When a robot's camera head is switched on, each of its two axes must know which way home lies. This part shows it to an inductive switch. With two axes, 400 are needed a year.

Datum: the shaft's axis, with z = 0 on the face of a ball bearing.
- The shaft is 24.98 in diameter, with a flat 1 mm deep centred at z = 5.
- The bearing's inner ring is 28.8 across, and its outer ring must not be touched.
- A gear's hub begins at z = 9 and must be kept there. It can slip on the shaft, but the signal must not shift.
- The switch looks at the shaft from 18.8 mm off its axis, and senses steel within 1.5 mm. It should change 90 degrees from the flat.
- One axis also needs an end stop: a 4 mm pin, 70 degrees round from the flat (anticlockwise, seen from the gear), which meets fixed pins 24 mm off the axis. They reach to z = 8. The motor presses with up to 2.8 N m.

An inductive switch senses steel from farthest off; aluminium would have to come within about 0.6 mm. So this is a mild steel ring, turned and then zinc plated. For half a turn its radius is 18 mm, 0.8 from the switch. The other half is milled down to 15, which leaves 3.8 and reads as nothing there. One look therefore tells on which side of home the axis stands.

An M4 set screw in the middle of the high half bears on the shaft's flat. The cam is fast on the shaft, so a slipping gear doesn't shift the signal.

The ring is 9 mm long and fills the space between bearing and gear. Its first millimetre is only 28 in diameter, so it touches the inner ring alone.

A reamed 4 mm hole, 70 degrees round, takes the stop pin. There the motor presses with 2.8/0.024 = 117 N. Both axes get the hole, so one part serves both.

CAD program (build123d, mm):

```python
"""Home cam. High for half a turn, so that the switch tells on which side of home the axis stands. It is fast on the shaft, and keeps its place when the worm wheel slips. The bearing's face, the brief's z = 0, is at Z = -23 here, and the shaft's flat faces +X."""

from build123d import *

HOME_CAM, CAM_LOW, CAM_SCREW_Z = [(12.5, -23), (14, -23), (14, -22), (18, -22), (18, -14), (12.5, -14)], 15, -18
DOG_ANGLE = 70
BELOW = (Align.CENTER, Align.CENTER, Align.MAX)


def at(origin, way=(0, 0, 1), across=None):
    """A place whose Z points along way."""
    return Location(Plane(origin, x_dir=across or ((0, 1, 0) if abs(Vector(way).normalized().X) > 0.9 else (1, 0, 0)), z_dir=way))


def holes(places, d, depth, sink=0):
    """Holes that go down from each place; sink is the diameter of a 90 degree countersink."""
    with Locations(*places):
        Cylinder(d / 2, depth, align=BELOW, mode=Mode.SUBTRACT)
        if sink:
            Cone(d / 2, sink / 2, (sink - d) / 2, align=BELOW, mode=Mode.SUBTRACT)


def edged(profile, size=0.4):
    """A turned profile (radius, z) with a lead-in chamfer on each square outside corner whose sides are both longer than three chamfers."""
    out = []
    for a, b, c in zip(profile[-1:] + profile, profile, profile[1:] + profile[:1]):
        u, v = Vector(b) - Vector(a), Vector(c) - Vector(b)
        if b[0] > 0 and u.cross(v).Z > 0 and abs(u.dot(v)) < 1e-6 and min(u.length, v.length) > 3 * size:
            out += [(p.X, p.Y) for p in (Vector(b) - u.normalized() * size, Vector(b) + v.normalized() * size)]
        else:
            out.append(b)
    return out


def outline(points, radius=0, plane=Plane.XY):
    with BuildSketch(plane) as sketch:
        with BuildLine():
            Polyline(*points, close=True)
        make_face()
        if radius:
            fillet(sketch.vertices(), radius)
    return sketch.sketch


def lathe(profile, size=0.4):
    return outline(edged(profile, size) if size else profile, plane=Plane.XZ)


CAM_SCREW = at((HOME_CAM[3][0], 0, CAM_SCREW_Z), (1, 0, 0))


def cam_outline():
    with BuildSketch() as sketch:
        Circle(HOME_CAM[3][0])
        split(bisect_by=Plane.YZ)
        Circle(CAM_LOW)
        fillet([v for v in sketch.vertices() if abs(abs(v.Y) - CAM_LOW) < 0.01], 2.5)
    return sketch.sketch


with BuildPart() as part:
    revolve(lathe(HOME_CAM))
    extrude(cam_outline(), HOME_CAM[0][1], dir=(0, 0, 1), mode=Mode.INTERSECT)
    holes([CAM_SCREW, Rot(Z=DOG_ANGLE) * CAM_SCREW], 4, 7)

result = part.part
```
